- Carries the thrust of an air cylinder from its piston to the user's tool, over a 320 mm stroke.
- Datum: the shoulder that seats in the piston, on the axis.
- Piston: a 10.02 mm pilot bore, 4.5 mm deep, then an M6 thread 12.5 mm deep.
- Cover: a bush of 10.03 mm bore and a rubber seal. Its outer face is 374.3 mm from the datum with the rod drawn in; the wiper lies just inside that face and the pressure lip 5.7 mm inside.
- Tool: M10 × 1.25 male thread, and a grip for a spanner. The tip stands 28 mm outside the cover when drawn in.
- Loads: 346 N of push at full stroke; 1.6 kN of pull at the front stop. A hard rear stop sinks the rod 3.0 mm further in.
- Indoors, greased; 4,000 a year.

Hard-chromed, polished 10 f7 bar in C45 already has the surface that the seal and bush need. Only the ends are turned and two flats milled, in tooling that spares the chrome.

- Length from tip to shoulder is 374.3 + 28 = 402.3 mm. As a column clamped at the piston it buckles at about 1.5 kN, over four times the push.
- The M6 stud is 11 mm long. Tightened to 3 N m it holds 2.5 kN, so the 1.6 kN pull does not open the joint. Its relief is 4.6 mm across, with a full radius, and sees 150 MPa of tension from tightening.
- The flats are 9 mm across and 4.5 mm long, right behind the thread's relief. With their ramp they end 0.65 mm outside the cover.
- On a hard rear stop they slip 2.4 mm in, under the wiper but short of the pressure lip. The 30° ramp lets the wiper ride over them.

CAD program (CadQuery, mm):

```python
"""Rod. From the tip at z = 0 to the piston's stud."""

import math
import cadquery as cq

STROKE, OVERTRAVEL = 320, 0.3  # never short, and under 1.4 long when full pressure squeezes the bumpers
EDGE = 0.4  # broken edges
COVER_L = 26
NOSE_L = 14
SPIGOT_L = 5.5
BUMPER_PAD = 4
PILOT_L = 4.5
ROD_D = 9.98  # piston-rod bar 10 f7, as sold: ground, hard chromed 20 microns and polished to Ra 0.2
ROD_OUT = 28  # beyond the nose when drawn in, with the flats clear of the wiper
ROD_LEAD = 1  # length of the lead-in for the rod seal and the piston
TIP_D = 10
TIP_L = 22
TIP_CHAMFER = 1
RELIEF_D, RELIEF_L = 8.2, 2.5  # under the nut
FLATS_AF, FLATS_L, FLATS_RAMP = 9, 4.5, 30  # the ramp eases the seal on, and the wiper rides it when a hard stop sinks the rod in
STUD_D = 6
STUD_L = 11
STUD_RELIEF_D = 4.6
STUD_RELIEF_L = 2
STOP_AT = SPIGOT_L + BUMPER_PAD
TRAVEL = STROKE + OVERTRAVEL
NOSE_END = COVER_L + NOSE_L
PISTON_HOME = STOP_AT + TRAVEL
ROD_L = PISTON_HOME + PILOT_L + NOSE_END + ROD_OUT  # tip to shoulder


def turned(outline):
    """The solid of revolution about Z of an outline of (diameter, z)."""
    points = [(d / 2, z) for d, z in outline]
    return cq.Workplane("XZ").polyline(points).close().revolve(360, (0, 0, 0), (0, 1, 0))


neck, end = TIP_L - RELIEF_L, ROD_L + STUD_L
flats_end, run_out = TIP_L + FLATS_L, (ROD_D - FLATS_AF / 2) / math.tan(math.radians(FLATS_RAMP))
fillet_r = STUD_RELIEF_L / 2
rod = turned([
    (0, 0), (TIP_D - 2 * TIP_CHAMFER, 0), (TIP_D, TIP_CHAMFER), (TIP_D, neck), (RELIEF_D, neck), (RELIEF_D, TIP_L),
    (ROD_D - 2 * EDGE, TIP_L), (ROD_D, TIP_L + ROD_LEAD), (ROD_D, ROD_L - ROD_LEAD), (ROD_D - 2 * EDGE, ROD_L),
    (STUD_D, ROD_L), (STUD_D, end - 2 * EDGE), (STUD_D - 4 * EDGE, end), (0, end),
])
# The stud's relief is a full radius, since the blow at the front bumper passes through it
relief = (
    cq.Workplane("XZ")
    .moveTo(STUD_RELIEF_D / 2 + fillet_r, ROD_L + fillet_r)
    .circle(fillet_r)
    .revolve(360, (0, 0, 0), (0, 1, 0))
)
flat = (
    cq.Workplane("YZ")
    .polyline([(FLATS_AF / 2, TIP_L), (ROD_D, TIP_L), (ROD_D, flats_end + run_out), (FLATS_AF / 2, flats_end)])
    .close()
    .extrude(ROD_D, both=True)
)

result = rod.cut(relief).cut(flat).cut(flat.mirror("XZ"))
```
